- Works in a double-acting cylinder at 240 bar, with 153 kN push and 115 kN pull.
- Datum: the cylinder base's inner face. With the rod drawn in, the piston must stop against this face, so that the pull stays inside the cylinder.
- Barrel: 90 mm honed bore. A 6 mm oil port is centred at 9 mm and must stay open at the stop. No seal may cross it.
- Rod, drawn in: M30 × 1.5 thread from 1 to 27 mm, a 32 mm seat from 30 to 44 mm with its own O-ring, then a shoulder at 44 mm.
- Side loads come from the rod, so metal must not rub on the bore.
- It must not unscrew in service, yet must come off for new seals.
- Quantity: 300 a year.

The port lies where the piston must stop, so the piston lands on a narrow hub. The hub is 50 mm across and 14 mm long, and oil enters round it. The 30 mm body starts 2 mm past the port's edge, so the seal never reaches it.

The piston is turned from ductile iron, which cuts cleanly and is strong enough for the thread. With about 25 mm engaged, the pull gives 115,000 / (π × 30 × 25 × 0.5) = 98 MPa of shear. In push it bears on the rod's shoulder.

The body is 89.6 mm across, 0.2 mm clear of the bore all round. Two grooves for bought guide rings stand either side of one for a 90 × 75 × 6 mm double-acting seal, so the rings take the side load.

An M6 set screw through the hub locks the thread. Two 8 mm holes on a 60 mm circle take a pin spanner.

The model, in OpenSCAD:

```openscad
// Piston, with the rod drawn in. The cylinder base's inner face, the brief's datum, is at z = 20.

$fn = 180;

EDGE = 1;
BORE = 90;
GUIDE_GAP = 0.4;
LEAD_IN = 3;
BASE_END = 20;
HUB_END = 34;
PISTON_END = 64;
HUB_D = 50;
ROD_THREAD = 30;
ROD_SEAT = 32;
ROD_SEAT_Z = 50;
PISTON_SEAL = [75, 46, 52];
PISTON_GUIDES = [[87, 37, 42.6], [87, 55.4, 61]];
PISTON_HOLES = circle_of(60, 2, 90);
SPANNER_D = 8;

LOCK = [HUB_D / 2, 0, (BASE_END + HUB_END) / 2];

eps = 0.01;

function polar(r, angle) = [r * cos(angle), r * sin(angle)];

function circle_of(pcd, count, start = 0) =
    [for (k = [0 : count - 1]) polar(pcd / 2, start + 360 * k / count)];

module profile() {
    r = (BORE - GUIDE_GAP) / 2;
    seat = ROD_SEAT / 2;
    difference() {
        // its hub lands on the base when the rod is drawn in
        polygon([
            [ROD_THREAD / 2, BASE_END], [HUB_D / 2, BASE_END], [HUB_D / 2, HUB_END],
            [r - EDGE, HUB_END], [r, HUB_END + EDGE], [r, PISTON_END - EDGE], [r - EDGE, PISTON_END],
            [seat + EDGE / 2, PISTON_END], [seat, PISTON_END - LEAD_IN / 2],
            [seat, ROD_SEAT_Z - EDGE], [ROD_THREAD / 2, ROD_SEAT_Z - EDGE]
        ]);
        for (g = [PISTON_SEAL, each PISTON_GUIDES])
            translate([g[0] / 2, g[1]])
                square([(BORE - g[0]) / 2, g[2] - g[1]]);
    }
}

module piston() {
    difference() {
        rotate_extrude() profile();

        // M6 set screw
        translate(LOCK + [eps, 0, 0])
            rotate([0, -90, 0])
                cylinder(d = 6, h = HUB_D / 2 + eps);

        for (p = PISTON_HOLES)
            translate([p[0], p[1], HUB_END - eps])
                cylinder(d = SPANNER_D, h = SPANNER_D + eps);
    }
}

piston();
```
